Please design the back wall of a floor-standing transformer enclosure, 1,000 a year. Cooling air enters it low and leaves high, without a fan. Surroundings: 40 °C, dust, spray; IP23, so no opening may pass a 12.5 mm ball.

Datum: middle of the lower edge, outer face; x along, z up.

- End walls: outer faces at x = ±140. Their laps, 14 mm wide, lie on our inner face from z = 19 to 262.
- Floor: upturned edge inside, 18 mm high, fixed from outside at x = ±100, z = 11.5. Feet support our lower edge there.
- Lid: underside at z = 271. Its skirt hangs 9.8 mm outside our face, down to z = 243.2.
- Rating plate: 100 × 72 mm, centred at z = 204, with 2.4 mm rivets on 90 × 62 mm.

Provide 2,000 mm² of inlet and 1,800 mm² of outlet. Loads: 150 N down; 123 N, half the 25 kg product, hanging from the floor fixings.

The wall needs two sets of openings that spray cannot enter, and it carries little load. I chose 1.2 mm DC01, turret punched, bent and powder coated. At 1,000 a year the louvre is the only special form. Lifting puts 62 N on each 3.2 mm rivet, or 62 / (3.2 × 1.2) = 16 MPa in the sheet.

Six louvres open downwards, so their hoods turn slanting spray away. Each opening is 4.8 mm deep and about 78 mm wide, which gives 2,240 mm² in all. The top one ends at z = 166, 2 mm below the rating plate; a seventh at the same 24 mm pitch would lie behind the plate.

The outlets are 13 plain slots of 10 × 15 mm, 1,950 mm². They start at z = 243.5, so the skirt covers them. Their row is 250 mm long and just fits between the laps.

Only 6.5 mm of sheet remains above the slots. A flange turned 12 mm inwards stiffens that free edge; turned outwards, it would hit the skirt.

CAD program (FreeCAD, mm):

```python
"""Back wall."""

import FreeCAD as App
import Part
from FreeCAD import Vector

THIN = 1.2
RELIEF = 2.5 * THIN  # corner notches end this far from the outer face
FOOT_X = 100
BOX_L = 280
WALL_H = 265
RIM_L, RIM_W = 268, 12
LOUVRE_L, LOUVRE_W, LOUVRE_H, LOUVRE_PITCH, LOUVRE_Z = 85, 17, 6, 24, 29
LOUVRES = 6
SLOT_W, SLOT_H, SLOT_PITCH, SLOT_DROP = 10, 15, 20, 14  # the slots end clear of the brake's die
LONG_SLOTS = 13
RIVET_Z = 11.5
RIVET_HOLE = 3.3  # the floor is drilled through the walls' holes, so that the two line up
PLATE_L = 100
PLATE_H = 72
PLATE_Z = 204
PLATE_EDGE = 5
PLATE_HOLE = 2.6
PLATE_RIVETS = [(i * (PLATE_L / 2 - PLATE_EDGE), k * (PLATE_H / 2 - PLATE_EDGE)) for i in (-1, 1) for k in (-1, 1)]
FRONT_HOLES = [(x, RIVET_Z, RIVET_HOLE) for x in (-FOOT_X, FOOT_X)]
BACK_HOLES = FRONT_HOLES + [(x, PLATE_Z + z, PLATE_HOLE) for x, z in PLATE_RIVETS]


def prism(points, direction):
    """Closed polygon, extruded."""
    return Part.Face(Part.makePolygon(points + points[:1])).extrude(direction)


def long_blank():
    section = [(0, 0), (0, WALL_H), (-RIM_W, WALL_H), (-RIM_W, WALL_H - THIN), (-THIN, WALL_H - THIN), (-THIN, 0)]
    sheet = prism([Vector(-RIM_L / 2, y, z) for y, z in section], Vector(RIM_L, 0, 0))
    # inside and outside of the bend
    for y, z, radius in (-THIN, WALL_H - THIN, THIN), (0, WALL_H, 2 * THIN):
        bend = [e for e in sheet.Edges if e.CenterOfMass.distanceToPoint(Vector(0, y, z)) < 0.01]
        sheet = sheet.makeFillet(radius, bend)
    wall = Part.makeBox(BOX_L, THIN, WALL_H - RELIEF, Vector(-BOX_L / 2, -THIN, 0))
    return sheet.fuse(wall).removeSplitter()


# The hood slopes to the wall at its top and both ends, and is open below
hood = prism([Vector(-LOUVRE_L / 2, 0, 0), Vector(LOUVRE_L / 2, 0, 0),
              Vector(LOUVRE_L / 2 - LOUVRE_H, LOUVRE_H, 0), Vector(-LOUVRE_L / 2 + LOUVRE_H, LOUVRE_H, 0)],
             Vector(0, 0, LOUVRE_W))
hood = hood.common(prism([Vector(-LOUVRE_L / 2, 0, 0), Vector(-LOUVRE_L / 2, LOUVRE_H, 0),
                          Vector(-LOUVRE_L / 2, 0, LOUVRE_W)],
                         Vector(LOUVRE_L, 0, 0)))

cutters = []
for i in range(LONG_SLOTS):
    x = (i - (LONG_SLOTS - 1) / 2) * SLOT_PITCH
    corner = Vector(x - SLOT_W / 2, -THIN, WALL_H - SLOT_DROP - SLOT_H / 2)
    cutters.append(Part.makeBox(SLOT_W, THIN, SLOT_H, corner))
for x, z, d in BACK_HOLES:
    cutters.append(Part.makeCylinder(d / 2, THIN, Vector(x, 0, z), Vector(0, -1, 0)))
part = long_blank().cut(cutters)

louvres = [hood.translated(Vector(0, 0, LOUVRE_Z + i * LOUVRE_PITCH)) for i in range(LOUVRES)]
part = part.multiFuse(louvres).removeSplitter()
part = part.cut([louvre.translated(Vector(0, -THIN, 0)) for louvre in louvres])

result = part.removeSplitter()
Part.show(result)
```
